The plastic wheel-arch liners of our delivery vehicle flap at their outer edges, where the frame doesn't reach. Design a small extension that holds one leg of a liner there.

The frame member is a 30 mm square S235 tube with 2 mm walls and 4 mm outer corners. It ends square, and its side wall touches the liner. Measure from that end, and upward from the tube's centreline. Three 4.8 mm tapping screws come through the liner 21 beyond the end, at heights of -38, 7 and 52. The liner's edge is 49 beyond the end; below a height of -25 it slants in, to 29 at the liner's foot at -70. Nothing may stick out past it.

Allow for 50 N at any one screw, square to the liner, from water and stones. It sits in salt spray and is coated with the frame. Eight go on each vehicle, 800 a year.

A flat plate does this job. I laser cut it from 2 mm S235, the thickness of the tube's wall, and weld its edge to the end of that wall. The plate then carries on the face that the liner already touches.

It is 110 high and 29 deep. That leaves 8 mm from the screw line to the free edge and 10 mm beyond the end screws, and stays 20 mm inside the liner's edge, or 11 mm where that slants in. The three 3.8 mm holes are pilots for the tapping screws, so no nuts are needed behind. The corners have 4 mm radii.

The top screw is the worst: it lies about 41 mm above the straight part of the tube's wall. There 50 N bends a 29 × 2 section to about 105 MPa, under half of the yield. The weld takes more. Its straight part is 22 mm long, and the same 50 N bends it over 21 mm to about 72 MPa and twists it over 52 mm, with about 94 MPa of shear. Together that is about 180 MPa, three quarters of the yield. It holds, but the weld must go through the full 2 mm.

The part in build123d (millimetres):

```python
"""Liner tab. Its root lies on x = 0; y runs upward from the middle screw, which is 7 above the tube's centreline.
LINER_TAB_X and CROSS_HALF count from the vehicle's middle, LINER_TAB_ZS from the floor."""

from build123d import *

LINER_TAB = (29, 110, 2)
LINER_TAB_X = 486
LINER_TAB_ZS = (205, 250, 295)
CROSS_HALF = 465
PILOT_D = 3.8
CUT = Mode.SUBTRACT
LOW = Align.MIN
MID = Align.CENTER


def boss(d, span, points=((0, 0),), plane=Plane.XY, mode=Mode.ADD):
    """Round bosses at the points of a plane, between two heights over it."""
    with Locations(*[plane * Pos(u, v, min(span)) for u, v in points]):
        Cylinder(d / 2, abs(span[1] - span[0]), align=(MID, MID, LOW), mode=mode)


def bore(d, span, points=((0, 0),), plane=Plane.XY):
    boss(d, span, points, plane, CUT)


with BuildPart() as part:
    Box(*LINER_TAB, align=(LOW, MID, MID))
    fillet(part.edges().filter_by(Axis.Z), 4)
    bore(PILOT_D, (-LINER_TAB[2], LINER_TAB[2]), [(LINER_TAB_X - CROSS_HALF, z - LINER_TAB_ZS[1]) for z in LINER_TAB_ZS])

result = part.part
```
